An operator locks a robot tool changer with this lever, which lies against a ring of 31.5 mm radius when shut and swings open by 145°. From the ring's centre, its hinge is a 3.95 mm shank at x 0, y 39.5, between cheeks 13.1 mm apart, with a 9 mm spring washer on each side that needs 0.7 mm of depth. A 3.01 mm pressed pin at x −0.33, y 33.11 drives a link 4 mm thick, which also sweeps past the hinge. Under the hinge the ring has a round pocket for the lever's crank, 17 mm across about the y axis and sunk to y 29. Near the free end, at −30° from x, a bought locking plunger with an M8 × 0.75 thread and a 9.5 mm collar points at the centre, its collar seated at radius 41.1. The hand may heave with 150 N about 75 mm from the hinge. Yearly need: 1,000.

A bow that follows the ring keeps the shut lever compact and gives the hand its 75 mm. It is 12.5 mm wide and about 10 mm thick. The width leaves 2.25 mm of metal on each side of the M8 thread.

A 4.5 mm slot through the root lets the link pass the hinge and leaves two legs of 4 mm, or 3.6 mm under the washers. Where the slot ends, 150 N × 75 mm over a section of 8 × 9.8 mm gives about 90 MPa, comfortable for 7075-T6.

The hollow has a radius of 31.9 mm, struck 0.4 mm off centre, so the lever lands on the ring at one place, on the x axis, and is clear elsewhere. Seats 0.4 mm deep, with grease, hold the spring washers during assembly and, with 0.3 mm beside the lever, give them their 0.7 mm. It is milled from flat bar, with 1 mm rounded edges for the fingers, and anodised blue.

The part in CadQuery (millimetres):

```python
"""Lever."""

import math
import cadquery as cq


def polar(radius, degrees):
    return radius * math.cos(math.radians(degrees)), radius * math.sin(math.radians(degrees))


BODY_D = 63
RIM_R = BODY_D / 2
BREAK = 0.15
PIVOT = (0, 39.5)
CRANK = 6.4
OVER_CENTRE = 3
PIVOT_D = 4
PIN_D = 3


def crank_pin(lever_angle):
    x, y = polar(CRANK, lever_angle - OVER_CENTRE - 90)
    return PIVOT[0] + x, PIVOT[1] + y


CRANK_AT = crank_pin(0)
SLOT_W = 4.5  # for the link
LEVER_W, LEVER_OUT_R, LEVER_ROUND = 12.5, 41.5, 1
LEVER_RELIEF = 0.4  # its hollow is wider than the rim, and lands on it at the x axis
LEVER_IN_R = RIM_R + LEVER_RELIEF
LEVER_END_X, TIP_R, HEEL_R = 22.5, 3.3, 2
ROOT_R, ROOT_BLEND_R = 4, 5
LOBE_R = 3.5
LEVER_SLOT_X = 3.5  # the centre of the slot's round end
WAVE_SEAT_D = 9.2
WAVE_SEAT_DEPTH = 0.4
SEAT_Y = 24.4
SAFETY_ANGLE = -30
COLLAR_SPOT_D = 9.8
COLLAR_SEAT_R = 41.1
SLEEVE_THREAD = 8


def radial(angle, radius, z=0):
    """A plane that faces outward, at that radius from the ring's axis."""
    return cq.Plane((*polar(radius, angle), z), (0, 0, 1), (*polar(1, angle), 0))


def across_bolt(x, y, way=1):
    """A plane square to the y axis, facing +y (1) or -y (-1)."""
    return cq.Plane((x, y, 0), (1, 0, 0), (0, way, 0))


def flank(at, side, depth=0):
    """A workplane on the lever's upper (1) or lower (-1) side, or that deep under it."""
    return cq.Workplane(cq.Plane((*at, side * (LEVER_W / 2 - depth)), (1, 0, 0), (0, 0, side)))


def corner(x, y):
    return cq.selectors.NearestToPointSelector((x, y, 0))


def lever_outline():
    """The bow that follows the rim, with the root round the pivot and the crank's lobe under it."""
    back = 180 - OVER_CENTRE + math.degrees(math.asin((ROOT_R - LOBE_R) / CRANK))
    root_x, root_y = polar(ROOT_R, back)
    lobe_x, lobe_y = polar(LOBE_R, back)
    return (
        cq.Sketch()
        .circle(LEVER_OUT_R)
        .push([(-LEVER_RELIEF, 0)])
        .circle(LEVER_IN_R, mode="s")
        .reset()
        .polygon(
            [
                (0, 0),
                (LEVER_END_X, 0),
                (LEVER_END_X, -BODY_D),
                (BODY_D, -BODY_D),
                (BODY_D, BODY_D),
                (0, BODY_D),
                (0, 0),
            ],
            mode="i",
        )
        .push([PIVOT])
        .circle(ROOT_R)
        .reset()
        .push([CRANK_AT])
        .circle(LOBE_R)
        .reset()
        .polygon(
            [
                PIVOT,
                (PIVOT[0] + root_x, PIVOT[1] + root_y),
                (CRANK_AT[0] + lobe_x, CRANK_AT[1] + lobe_y),
                CRANK_AT,
                PIVOT,
            ]
        )
        .clean()
        .reset()
        .vertices(corner(ROOT_R, LEVER_OUT_R) + corner(LOBE_R, LEVER_IN_R))
        .fillet(ROOT_BLEND_R)
        .reset()
        .vertices(corner(LEVER_END_X, -LEVER_OUT_R))
        .fillet(TIP_R)
        .reset()
        .vertices(corner(LEVER_END_X, -LEVER_END_X))
        .fillet(HEEL_R)
        .reset()
    )


lever = (
    cq.Workplane("XY", origin=(0, 0, -LEVER_W / 2))
    .placeSketch(lever_outline())
    .extrude(LEVER_W)
    .faces("|Z")
    .edges()
    .fillet(LEVER_ROUND)
)
for side in (1, -1):
    lever = (
        lever.copyWorkplane(flank(PIVOT, side))
        .hole(WAVE_SEAT_D, WAVE_SEAT_DEPTH)
        .copyWorkplane(flank(PIVOT, side, WAVE_SEAT_DEPTH))
        .cskHole(PIVOT_D, PIVOT_D + 2 * BREAK, 90, LEVER_W / 2)
        .copyWorkplane(flank(CRANK_AT, side))
        .cskHole(PIN_D, PIN_D + 2 * BREAK, 90, LEVER_W / 2)
    )

# Slot for the link
lever = lever.cut(
    cq.Workplane(across_bolt(-ROOT_R, SEAT_Y))
    .slot2D(2 * (LEVER_SLOT_X + ROOT_R) + SLOT_W, SLOT_W)
    .extrude(RIM_R)
)

# Seat of the safety pin
safety_seat = cq.Workplane(radial(SAFETY_ANGLE, COLLAR_SEAT_R))
lever = (
    lever.cut(safety_seat.circle(COLLAR_SPOT_D / 2).extrude(1))
    .copyWorkplane(cq.Workplane(radial(SAFETY_ANGLE, COLLAR_SEAT_R)))
    .cskHole(SLEEVE_THREAD, SLEEVE_THREAD + 2 * BREAK, 90, LEVER_OUT_R - RIM_R + 1)
)

result = lever
```
